Please design the floor of a load-carrying drone's body. Four arms, 30 mm wide at the root, lie on it along the diagonals, and a second plate above closes over them, out to 75 mm from the centre. Measure from the aircraft's centre, x sideways, y aft.

M3 screws pass through at (±15.25, ±15.25), (±38.9, ±38.9), (±19.3, ±34.6) and (±48.8, ±48.8). Two 5 mm pillars with M3 threads stand at (±15.5, -115). Two upright camera plates end in tabs 12 mm long and 2.5 mm thick, centred at (±10.75, -100); they must not rattle.

Each arm lifts up to 66 N at 239.5 mm from the centre and levers its inner end down onto this plate. Propellers sweep 127 mm round (±169, ±169). It is used outdoors, and every gram counts. We need 1,000 a year.

The arm pivots on the upper plate's edge, 75 mm out, and I carry this plate just as far along each diagonal. If the innermost screw alone holds the arm's root, it takes 66 x 164.5 / 53.4 = 203 N, about 12 MPa under an M3 button head. A 3 mm phenolic laminate with carbon cloth bears that easily, and routing it needs no tooling.

The ends under the arms are 19 mm wide and leave 4.4 mm of material beyond the outermost hole. Between the arms the plate stays whole, which braces them against each other. Forward it narrows to a 39 mm nose for the camera.

The tab slots are 13.6 x 2.7 mm with round ends. A tab's square corners wedge in those ends, which stops the rattle. Their width calls for a 2 mm cutter. Screw holes are 3.2 mm. A 9 x 15 mm window in the nose saves a little weight.

The model, in build123d:

```python
"""Bottom plate."""

import math
from build123d import *

PLATE_T = 3
CHEEK_T = 2.5
M3_CLEAR = 3.2
CORNERS = {"front left": (1, -1), "rear left": (1, 1), "rear right": (-1, 1), "front right": (-1, -1)}
STACK = 30.5  # standard flight stack: four M3 on a 30.5 square
ARM_BOLT_R, POST_R, EAR_R = 55, 69, 75  # along each arm from the centre
MID_STANDOFF = (19.3, 34.6)
NOSE_STANDOFF = (15.5, -115)
SLOT_W = 2.7
SLOT_L = 13.6
NOSE_OUTLINE = [(4, -124, 10), (19.5, -120, 4), (19.5, -60, 8)]
NOSE_WINDOW, NOSE_WINDOW_Y = (9, 15), -103
BRACE_X, BOTTOM_REAR_Y = 41.5, 44
CENTRE_VENT = 12
CAMERA_W = 19
CAMERA_Y = -100
CHEEK_X = (CAMERA_W + CHEEK_T) / 2


def rounded(corners):
    """A face inside corners (x, y, radius)."""
    with BuildSketch() as face:
        Polygon(*[(x, y) for x, y, _ in corners], align=None)
        for x, y, radius in corners:
            if radius:
                fillet(face.vertices().sort_by_distance((x, y, 0))[0], radius)
    return face.sketch


def about_y(half):
    return half + [(-x, y, r) for x, y, r in reversed(half)]


def on_arm(along, aside, corner=(1, 1)):
    """x and y of a place on an arm; aside counts toward the flank of the aircraft."""
    return corner[0] * (along + aside) / math.sqrt(2), corner[1] * (along - aside) / math.sqrt(2)


def pair(x, y):
    return [(x, y), (-x, y)]


def four(x, y):
    return [(sx * x, sy * y) for sx, sy in CORNERS.values()]


def ear(corner):
    """The end of the plate under an arm, from the keel side to the flank."""
    return [(*on_arm(EAR_R, aside, corner), 5) for aside in (-9.5, 9.5)]


STACK_HOLES = four(STACK / 2, STACK / 2)
ARM_BOLTS = four(*on_arm(ARM_BOLT_R, 0))
POSTS = four(*on_arm(POST_R, 0))
MID_STANDOFFS = four(*MID_STANDOFF)

front, rear = CORNERS["front left"], CORNERS["rear left"]
brace_y = BRACE_X - 13.5 * math.sqrt(2)
half = (NOSE_OUTLINE + [(*on_arm(ARM_BOLT_R, -13.5, front), 8)] + ear(front) + [(BRACE_X, -brace_y, 8), (BRACE_X, brace_y, 8)]
        + ear(rear)[::-1] + [(26, BOTTOM_REAR_Y, 10)])
with BuildPart() as plate:
    extrude(rounded(about_y(half)), PLATE_T, dir=(0, 0, 1))
    with BuildSketch():
        with Locations((0, NOSE_WINDOW_Y)):
            RectangleRounded(*NOSE_WINDOW, 3)
        with Locations(*pair(CHEEK_X, CAMERA_Y)):
            SlotOverall(SLOT_L, SLOT_W, rotation=90)
        Circle(CENTRE_VENT / 2)
    extrude(amount=PLATE_T, mode=Mode.SUBTRACT)
    with Locations(*STACK_HOLES, *MID_STANDOFFS, *ARM_BOLTS, *POSTS, *pair(*NOSE_STANDOFF)):
        Hole(M3_CLEAR / 2)

result = plate.part
```
